- Job: the visible tread of a dummy track on a table-top excavator. Six lie side by side on each track, within 20 mm of width.
- Datum: the midpoint between the two wheel axles, which are 180 mm apart and 20 mm above the ground.
- Wheels: discs of 26.5 mm diameter on both axles, each with seven teeth toward the middle of the track. The teeth reach 16.5 mm from the axle, and 13 mm above and below it. They lie inside the ring and place it while the track is glued.
- Small rollers between the wheels stay within the wheels' height and must remain visible from the side.
- The inner neighbour is a flat back plate, whose outer edge will copy this part's.
- Load: up to 10 N on one track when the machine leans.
- It should look like a cleated crawler track.
- Indoors; 6,000 a year.

The axles and wheels settle most of the shape. A slot with 13.5 mm end radii clears the 26.5 mm wheels by 0.25 mm all round, close enough for them to locate the ring. The straight runs clear the wheels' teeth by 0.5 mm. The ground lies 20 mm below the axles, which leaves a rim of 6.5 mm and an outline of 220 x 40 mm.

I cut it by laser from 3 mm MDF, so six make 18 mm. The layers are glued face to face, and the back plate supports the long, thin runs.

The tread is 31 grooves, 7.5 mm wide and 1.3 mm deep, spaced evenly from the middle of the top. The rim keeps 5.2 mm under each groove. An odd number puts a cleat at the middle of the underside. Because the grooves are part of the outline, they need no second operation. They line up from layer to layer as long as every ring is laid with a groove at the middle of the top: upside down it fits the wheels just as well, but its grooves are half a pitch, 7.8 mm, out.

The model, in FreeCAD:

```python
"""Track ring."""

import FreeCAD as App
import Part
from FreeCAD import Vector
from math import atan2, degrees

T = 3                       # MDF sheet, to be set to each batch's thickness
TRACK_L = 220
TRACK_H = 40
TRACK_RIM = 6.5
TREADS, TREAD_GAP, TREAD_DEPTH = 31, 7.5, 1.3
WHEEL_X = (TRACK_L - TRACK_H) / 2
WHEEL_R = TRACK_H / 2 - TRACK_RIM


def heading(a, b):
    return degrees(atan2(b[1] - a[1], b[0] - a[0]))


def loop(r):
    """The edges of a loop of radius r round both wheels, in order from the middle of the top."""
    return [
        Part.LineSegment(Vector(0, r, 0), Vector(-WHEEL_X, r, 0)).toShape(),
        Part.Arc(Vector(-WHEEL_X, r, 0), Vector(-WHEEL_X - r, 0, 0), Vector(-WHEEL_X, -r, 0)).toShape(),
        Part.LineSegment(Vector(-WHEEL_X, -r, 0), Vector(WHEEL_X, -r, 0)).toShape(),
        Part.Arc(Vector(WHEEL_X, -r, 0), Vector(WHEEL_X + r, 0, 0), Vector(WHEEL_X, r, 0)).toShape(),
        Part.LineSegment(Vector(WHEEL_X, r, 0), Vector(0, r, 0)).toShape(),
    ]


def plate(edges):
    return Part.Face(Part.Wire(edges)).extrude(Vector(0, 0, T))


def locate(path, distance):
    """The placement at a distance along the path, with x along the path."""
    for edge in path:
        if distance <= edge.Length:
            break
        distance -= edge.Length
    at = edge.getParameterByLength(distance)
    angle = heading((0, 0), edge.tangentAt(at))
    return App.Placement(edge.valueAt(at), App.Rotation(Vector(0, 0, 1), angle))


def tread():
    """The track's outline, with its grooves evenly spaced all round from the middle of the top. It stands on a cleat under each wheel."""
    path = loop(TRACK_H / 2)
    length = sum(edge.Length for edge in path)
    grooves = []
    for k in range(TREADS):
        groove = Part.makeBox(TREAD_GAP, 2 * TREAD_DEPTH, T, Vector(-TREAD_GAP / 2, -TREAD_DEPTH, 0))
        grooves.append(groove.transformed(locate(path, length * k / TREADS).toMatrix()))
    return plate(path).cut(grooves)


result = tread().cut(plate(loop(WHEEL_R))).removeSplitter()
Part.show(result)
```
